- One of two equal cheeks, 48 mm apart, of a carriage that guides a tether onto a reel.
- Datum: floor under the drum axis; x rearward, y up.
- Carriage block: M5 screws at (−288, 335) and (−288, 357).
- Roller axles, each ending in an M4 thread: (−414, 282), (−386, 365.5) and (−310, 386).
- Measuring wheel: axle at (−338, 335.4) in a flanged bearing 8 x 16 x 5, flange 18 x 1.1 on the inside.
- Encoder, on one cheek only: three M3 on a 14 mm radius about that axle, the first straight above it.
- Roller block: M3 at (−390.5, 297) and (−381.5, 297).
- Room: a guard below reaches y 262. A sloping panel in front comes down to y 381 at x −392.
- Load: a 200 N tether turned through 90 degrees puts 283 N on a roller, shared by both cheeks.
- Wet grit. 400 a year.

The level rollers and the measuring wheel must stay parallel, so their places are cut in one flat piece and used twice. I laser-cut it from 5 mm 5052-H32, drill the screw holes and ream the bearing's seat.

The bearing sets only the least thickness. It is 5 mm wide, but its 1.1 mm flange stays outside the seat, so a 4 mm sheet would cover the other 3.9 mm. In 5 mm the bearing lies 1.1 mm below the outer face, away from knocks. It is pressed into a 15.985 mm seat, and its flange stops it on the inside. Strength is no issue: a roller's screw passes on 142 N, or 142 / (4 x 5) = 7 MPa in its hole. The two carriage screws bear more, for the front roller is 141 mm from their middle and they are only 22 mm apart. Each takes up to 142 x 141 / 22 + 142 / 2 = 981 N, or 981 / (5 x 5) = 39 MPa in its hole, where 5052-H32 yields at about 160 MPa.

The outline follows the holes. A leg runs down and forward to the front roller. The lower edge stays at y 268, 6 mm above the guard. The upper edge is at y 379 under the sloping panel and rises to 395 only further back, round the axle at (−310, 386).

Both plates have the encoder's three holes, though one doesn't use them. That way a single piece serves either side.

The part in build123d (millimetres):

```python
"""Carriage plate."""

from functools import cache
from math import cos, radians, sin
from build123d import *

CLEARANCE = {2: 2.4, 2.5: 2.9, 3: 3.4, 4: 4.5, 5: 5.5, 6: 6.6, 8: 9, 12: 13.5}
SEAT_FIT = 0.015
BEARINGS = {"6801": (12, 21, 5), "6902": (15, 28, 7), "6804": (20, 32, 7), "608": (8, 22, 7), "6004": (20, 42, 12), "MR128": (8, 12, 3.5), "F688": (8, 16, 5)}
TETHER_D = 6.5
CARRIAGE_T = 5
CARRIAGE_SCREWS = [(-288, 335), (-288, 357)]
EYE_Y = 370.5
METER_D = 63.7
FRONT_ROLLER_AT = (-414, 282)
TOP_ROLLER_AT = (-386, 365.5)
METER_AT = (-338, EYE_Y - (TETHER_D + METER_D) / 2)
UPRIGHT_X = -386
UPRIGHT_FOOT = 304
ROLLER_BLOCK = (18, 14)
PINCH_AT = (-310, 386)
SIDES = (1, -1)
CUT = Mode.SUBTRACT


def polar(r, angle, about=(0, 0)):
    return (about[0] + r * cos(radians(angle)), about[1] + r * sin(radians(angle)))


def ring_of(r, count, first=0, about=(0, 0)):
    return [polar(r, first + 360 * k / count, about) for k in range(count)]


def on_top(points, z):
    return [Pos(x, y, z) for x, y in points]


def outline(*corners, plane=Plane.XY):
    """A polygon; a corner's third number is its radius."""
    with BuildSketch(plane) as sketch:
        with BuildLine():
            Polyline(*[c[:2] for c in corners], close=True)
        make_face()
        for x, y, r in (c for c in corners if len(c) == 3):
            fillet(sketch.vertices().sort_by_distance((x, y, 0))[0], r)
    return sketch.sketch


def half(*corners):
    """The half section (radius, height) of a round piece."""
    return outline(*corners, plane=Plane.XZ)


@cache
def bored(d, depth, lead_in=0):
    mouth = [(d / 2 + lead_in, 0), (d / 2, -lead_in)] if lead_in else [(d / 2, 0)]
    with BuildPart() as hole:
        revolve(half((0, 0), *mouth, (d / 2, -depth), (0, -depth)), Axis.Z)
    return hole.part


def cut(cutter, places):
    with Locations(*places):
        add(cutter, mode=CUT)


ENCODER_SCREWS = ring_of(14, 3, 90, METER_AT)
ROLLER_BLOCK_SCREWS = [(UPRIGHT_X + s * 4.5, UPRIGHT_FOOT - ROLLER_BLOCK[1] / 2) for s in SIDES]
ROLLER_AXLES = [FRONT_ROLLER_AT, TOP_ROLLER_AT, PINCH_AT]


@cache
def make_carriage_plate():
    with BuildPart() as plate:
        with BuildSketch():
            add(outline((-429, 268, 13), (-310, 268, 20), (-279, 305, 20), (-279, 395, 10), (-322, 395, 10), (-345, 379, 20), (-399, 379, 12), (-401, 298, 8), (-429, 296, 13)))
            for places, d in ((CARRIAGE_SCREWS, 5), (ROLLER_AXLES, 4)):
                with Locations(*places):
                    Circle(CLEARANCE[d] / 2, mode=CUT)
        extrude(amount=CARRIAGE_T)
        cut(bored(CLEARANCE[3], CARRIAGE_T), on_top(ENCODER_SCREWS + ROLLER_BLOCK_SCREWS, CARRIAGE_T))
        cut(bored(BEARINGS["F688"][1] - SEAT_FIT, CARRIAGE_T), on_top([METER_AT], CARRIAGE_T))
    return plate.part


result = make_carriage_plate()
```
